One piece must hold a ball screw's thrust bearings and line up its motor with them. From the bed's end face (y = 0, carriage at +y), its underside and centreline, the screw's axis is 55 up. The bearing pair, 28 across, fills y = -5 to 11, under a retainer with four M4 screws on a 36 circle. A 19 mm locknut and a 32 mm coupling, clamped by screws from above, follow down to y = -52, where the motor's adapter seats with a 50 mm spigot, M5 at ±34.5 beside the axis and a 4 mm pin 18 below the one at +34.5. The bed has M5 at ±51, 16.5 up, and ±26, 9.5 up, and 4 mm pins at ±38, 12 up; side covers have M5 at ±52.5, 47.5 up. A top cover lies 80 up, with M4 at ±15.5, y = 7; buffers screw in by M4 studs, 5 long, at ±36, 47 up. Thrust peaks at 358 N, torque at 1.9 N m. Yearly need: 50.

Bearing seat and motor register must share an axis, so both are bored in one block of aluminium 6061-T6, milled and painted. The 28 mm seat is 17 deep and ends on a shoulder with a 23 mm bore; the 50 mm register is 3 deep in the opposite face.

A plate 17 thick closes the bed's end, and a boss 12 long carries the bearings into the slide, under the top cover. Behind the plate, a neck 70 wide leads to an 80 mm square flange. Both are narrow enough to leave the outer cover screws in reach.

The coupling turns in a pocket 58 wide, with 4 mm under it. The pocket is open at the top, and a slot 36 wide goes on through the flange, so a key reaches both clamp screws.

One bed pin enters a round hole and the other a slot, 1 longer than the pin, which takes up the error in their distance.

The part in FreeCAD (millimetres):

```python
"""X motor bracket."""

import FreeCAD as App
import Part
from FreeCAD import Vector
from math import cos, radians, sin

PITCH = {3: 0.5, 4: 0.7, 5: 0.8, 6: 1, 8: 1.25}
CLEARANCE = {3: 3.4, 4: 4.5, 5: 5.5, 6: 6.6}
COUNTERBORE = {3: 6, 4: 8, 5: 9, 6: 11}
HEAD_SUNK = 0.4  # a cap head lies this far under its face
LEAD_IN = 0.5
PIN_SLOT = (1, 0.04)  # the second dowel of a pair goes into a slot, this much longer and wider than itself
UP = Vector(0, 0, 1)
FRONT = Vector(0, -1, 0)
BACK = Vector(0, 1, 0)
SIDES = (-1, 1)
SQUARE = (0, 90, 180, 270)


class X:
    axis = 55
    half, sill = 58, 5  # base, from outside
    end_dowel = (38, 12)
    top = 82  # top cover
    cover_screw, cover_screw_at = 4, (15.5, 7)
    block_half, end_screw, end_upper, end_lower = 60, 5, (52.5, 47.5), (51, 16.5)  # end blocks
    boss, boss_half, boss_low, shoulder_bore = 12, 24, 30, 23  # bearing housings
    small_screw, retainer_screw_l = 4, 12
    locknut_at = -9.5
    thrust = (12, 28, 8)
    retainer_t, retainer_circle, retainer_angles = 4, 36, SQUARE
    buffer_at = (36, 47)


COVER_WALL = 2
BOSS_R = 4
END_DOWEL = (4, 12)  # two set each end block true to the rail, half their length pressed into the base
BUFFER_STUD = (4, 5)
RETAINER_SPIGOT, RETAINER_GAP = 1.3, 0.3  # the gap leaves the screws their pull on the outer rings
X.under = X.top - COVER_WALL
X.thrust_end = X.boss + RETAINER_GAP - RETAINER_SPIGOT
X.thrust_start = X.thrust_end - 2 * X.thrust[2]
BRACKET_T, BRACKET_TOP, BRACKET_R = 17, 86, (10, 30)
NECK_HALF, NECK_LOW, NECK_TOP, NECK_END, NECK_BLEND = 35, 26, 69, -40, 4
POCKET_HALF, POCKET_BACK, POCKET_FLOOR, POCKET_R = 29, -9, 35, 7.5
FLANGE_W, FLANGE_T, FLANGE_BORE = 80, 12, 36
ADAPTER_HOLE = 34.5
ADAPTER_DOWEL_DROP = 18
TIE_BOLT = (26, 9.5)  # two more bolts under the neck
FLANGE_Y = NECK_END - FLANGE_T
BIG_PILOT = (50, 3)


def drilled(at, out, d, depth):
    """Cutters for like holes: their mouths, and the way that they look out of the piece."""
    return [Part.makeCylinder(d / 2, depth, Vector(*p), out * -1) for p in at]


def tapped(at, out, m, depth, pilot=None):
    return drilled(at, out, m, depth) + drilled(at, out, m - PITCH[m], pilot or depth + 3 * PITCH[m])


def clear(at, out, m, depth, sunk=False):
    holes = drilled(at, out, CLEARANCE[m], depth)
    if sunk:
        holes += drilled(at, out, COUNTERBORE[m], m + HEAD_SUNK)
    return holes


def slot_hole(at, d, depth):
    """A slot along x that goes in from the back."""
    x, y, z = at
    a, r = PIN_SLOT[0] / 2, (d + PIN_SLOT[1]) / 2
    p1, p2 = Vector(x - a, y, z + r), Vector(x + a, y, z + r)
    p3, p4 = Vector(x + a, y, z - r), Vector(x - a, y, z - r)
    wire = Part.Wire([
        Part.LineSegment(p1, p2).toShape(),
        Part.Arc(p2, Vector(x + a + r, y, z), p3).toShape(),
        Part.LineSegment(p3, p4).toShape(),
        Part.Arc(p4, Vector(x - a - r, y, z), p1).toShape(),
    ])
    return Part.Face(wire).extrude(FRONT * depth)


def seat(at, out, d, depth):
    lead_in = Part.makeCone(d / 2 + LEAD_IN, d / 2, LEAD_IN, Vector(*at), out * -1)
    return drilled([at], out, d, depth) + [lead_in]


def ring(d, angles):
    return [(d / 2 * cos(radians(a)), d / 2 * sin(radians(a))) for a in angles]


def edges_along(shape, way):
    return [e for e in shape.Edges if abs(e.tangentAt(e.FirstParameter).dot(way)) > 0.99]


def block(x0, x1, y0, y1, z0, z1, way=None, r=0):
    """A box, with its edges along one way rounded."""
    box = Part.makeBox(x1 - x0, y1 - y0, z1 - z0, Vector(x0, y0, z0))
    return box.makeFillet(r, edges_along(box, way)) if r else box


def pair(xz, y):
    return [(side * xz[0], y, xz[1]) for side in SIDES]


def block_holes(thickness):
    """What every end block has; y = 0 is the face on the base, and the boss points to +y."""
    x, y = X.cover_screw_at
    d, length = END_DOWEL
    hole, slot = pair(X.end_dowel, 0)
    holes = clear(pair(X.end_lower, -thickness) + pair(X.end_upper, -thickness), FRONT, X.end_screw, thickness, True)
    holes += drilled([hole], BACK, d, length / 2 + 1)
    holes.append(slot_hole(slot, d, length / 2 + 1))
    holes += tapped([(side * x, y, X.under) for side in SIDES], UP, X.cover_screw, 7.5)
    holes += tapped(pair(X.buffer_at, 0), BACK, BUFFER_STUD[0], BUFFER_STUD[1] + 1.2, pilot=7.5)
    return holes


def drive_block_holes(thickness):
    holes = block_holes(thickness)
    holes += seat((0, X.boss, X.axis), BACK, X.thrust[1], X.boss - X.thrust_start)
    holes += drilled([(0, X.thrust_start, X.axis)], BACK, X.shoulder_bore, X.thrust_start - X.locknut_at)
    holes += tapped([(x, X.boss, X.axis + z) for x, z in ring(X.retainer_circle, X.retainer_angles)],
                    BACK, X.small_screw, X.retainer_screw_l - X.retainer_t + 1.5)
    return holes


def motor_bracket_holes():
    holes = drive_block_holes(BRACKET_T)
    holes += clear(pair(TIE_BOLT, 0), BACK, 5, BRACKET_T)
    holes += seat((0, FLANGE_Y, X.axis), FRONT, *BIG_PILOT)
    holes += tapped(pair((ADAPTER_HOLE, X.axis), FLANGE_Y), FRONT, 5, 11)
    holes += drilled([(ADAPTER_HOLE, FLANGE_Y, X.axis - ADAPTER_DOWEL_DROP)], FRONT, 4, 9)
    return holes


half, slot = FLANGE_W / 2, FLANGE_BORE / 2

plate = block(-X.block_half, X.block_half, -BRACKET_T, 0, X.sill, BRACKET_TOP)
plate = plate.makeFillet(BRACKET_R[0], [e for e in edges_along(plate, BACK) if e.CenterOfMass.z < X.sill + 0.01])
plate = plate.makeFillet(BRACKET_R[1], [e for e in edges_along(plate, BACK) if e.CenterOfMass.z > BRACKET_TOP - 0.01])

part = plate.fuse(block(-X.boss_half, X.boss_half, 0, X.boss, X.boss_low, X.under, BACK, BOSS_R))
part = part.fuse(block(-half, half, NECK_END, -BRACKET_T, NECK_LOW, NECK_TOP)).removeSplitter()
for side in SIDES:  # the neck's sides blend into plate and flange
    x0, x1 = sorted((side * NECK_HALF, side * X.half))
    part = part.cut(block(x0, x1, NECK_END, -BRACKET_T, NECK_LOW, NECK_TOP, UP, NECK_BLEND))
part = part.fuse(block(-half, half, FLANGE_Y, NECK_END, X.axis - half, X.axis + half, BACK, 2)).removeSplitter()
part = part.cut(block(-POCKET_HALF, POCKET_HALF, NECK_END, POCKET_BACK, POCKET_FLOOR, X.axis + half, UP, POCKET_R))

# a key reaches the coupling here
top_left, left = Vector(-slot, FLANGE_Y, X.axis + half), Vector(-slot, FLANGE_Y, X.axis)
right, top_right = Vector(slot, FLANGE_Y, X.axis), Vector(slot, FLANGE_Y, X.axis + half)
opening = Part.Wire([
    Part.LineSegment(top_left, left).toShape(),
    Part.Arc(left, Vector(0, FLANGE_Y, X.axis - slot), right).toShape(),
    Part.LineSegment(right, top_right).toShape(),
    Part.LineSegment(top_right, top_left).toShape(),
])
part = part.cut(Part.Face(opening).extrude(BACK * FLANGE_T))

for hole in motor_bracket_holes():
    part = part.cut(hole)

result = part.removeSplitter()
Part.show(result)
```
